The pull cord of a wall fan needs a handle at its lower end.

1. The cord is a polyester braid, 1.5 mm thick. It enters from above on the handle's axis.
2. The cord ends in a knot about 4 mm across, which must be hidden and must carry the load.
3. The pull is 30 N, several times a day, often with wet or greasy fingers.
4. It swings against the wall and must not mark it or chip.
5. The installer threads it on and ties the knot by hand, after cutting the cord to length.
6. 50,000 handles are needed per year.

A knob that knocks against walls should be light and tough, so it is moulded in polypropylene. It is a hollow cone, 22 mm long, widening from 7 mm at the top to 12 mm at the mouth, so that fingers don't slip off when they pull down.

The cord passes a 2 mm hole in the top, which the 4 mm knot can't follow. That top is 2 mm thick: 30 N round the hole's edge gives 30 / (2π × 1 × 2) = 2.4 MPa in shear.

Inside, the room widens from 4.4 mm under the top to 9 mm at the mouth. The knot slides up out of sight, and the core draws out of the mould without a slide. The top's outer edge is rounded by 1.5 mm.

CAD program (CadQuery, mm):

```python
"""Cord knob."""

import cadquery as cq

THIN = 2
RIB = 1.5
KNOB_R = 6
KNOB_L = 22


def turned(*points):
    """A body of revolution about z through (radius, z) points."""
    return cq.Workplane("XZ").polyline(points).close().revolve(360, (0, 0, 0), (0, 1, 0))


knob = (
    turned((1, KNOB_L), (3.5, KNOB_L), (KNOB_R, THIN), (KNOB_R, 0), (KNOB_R - RIB, 0), (2.2, KNOB_L - THIN), (1, KNOB_L - THIN))
    .faces(">Z")
    .edges(cq.selectors.RadiusNthSelector(-1))
    .fillet(1.5)
)

result = knob
```
